- Carries a small magnet on the end of a motor shaft, so that a sensor chip can read the shaft's angle.
- Datum: the end face of the steel shaft, which is 12 mm in diameter there and has an M5 thread 9 mm deep.
- Magnet: 6 mm diameter, 2.5 thick, magnetised across its diameter, to run true with the shaft.
- Sensor board: 8 mm from the shaft's end. The magnet's outer face should lie 2.5 to 3 mm from it, with the chip between.
- 3000 rpm both ways, sharp reversals, up to 100 °C.
- Fitted and tightened from behind with the motor assembled.
- 30,000 a year.

The steel shaft would draw the magnet's field away from the chip, so the hub must be non-magnetic and hold the magnet off. Brass C360 does this and turns fast from hexagon bar.

The head is 5.2 mm high, which puts the magnet's face 2.8 mm from the board. The magnet's seat is 2.5 mm deep, so 2.7 mm of brass lies between magnet and shaft. The seat is 6.05 mm wide: room for adhesive, with at most 0.025 mm of offset in the seat. Only the M5 thread centres the hub, and its play (6H/6g) can add 0.12 mm. Together that is 0.15 mm off the shaft's axis. Such sensor chips commonly allow 0.25 mm between the magnet's axis and their own middle, which leaves 0.1 mm for the chip's place. The board's 2.7 mm holes for its M2.5 screws alone let it stray by 0.1 mm, so the chip must be set within 0.1 mm of the shaft's axis before they are tightened. The chosen chip's own limit must cover both offsets.

The bar is 10 mm across flats, so the stock itself gives a spanner its grip, and its 11.5 mm corners stay within the shaft's 12 mm. An M5 stud 7 mm long screws into the shaft. Its first 2 mm are necked to 3.8 mm, so the head seats flat on the end face. Reversals could loosen it, so it goes in with thread locker.

The model, in build123d:

```python
"""Magnet hub."""

import math
from build123d import *

HUB_AF = 10
HUB_H = 5.2
HUB_THREAD = 5
HUB_STUD = 7
HUB_RELIEF = (3.8, 2)
SENSOR_MAGNET, HUB_SEAT_D = (6, 2.5), 6.05


def rounded(corners, plane=Plane.XY):
    """A polygon whose corners are (x, y) or (x, y, radius)."""
    with BuildSketch(plane) as sketch:
        Polygon(*[c[:2] for c in corners], align=None)
        for radius in sorted({c[2] for c in corners if any(c[2:])}):
            fillet([v for v in sketch.vertices() if any(c[2:] == (radius,) and math.dist(c[:2], (v.X, v.Y)) < 1e-4 for c in corners)], radius)
    return sketch.sketch


def profile(points):
    """Half a section about z, as (radius, z)."""
    return rounded(points, Plane.XZ)


stud, (neck, neck_l) = HUB_THREAD / 2, HUB_RELIEF
with BuildPart() as hub:
    with BuildSketch():
        RegularPolygon(HUB_AF / 2, 6, major_radius=False)
    extrude(amount=HUB_H)
    revolve(profile([(0, 0), (neck / 2, 0), (neck / 2, -neck_l), (stud, -neck_l), (stud, -HUB_STUD + 0.6), (stud - 0.6, -HUB_STUD), (0, -HUB_STUD)]), Axis.Z)
    with Locations((0, 0, HUB_H)):
        Hole(HUB_SEAT_D / 2, SENSOR_MAGNET[1])

result = hub.part
```
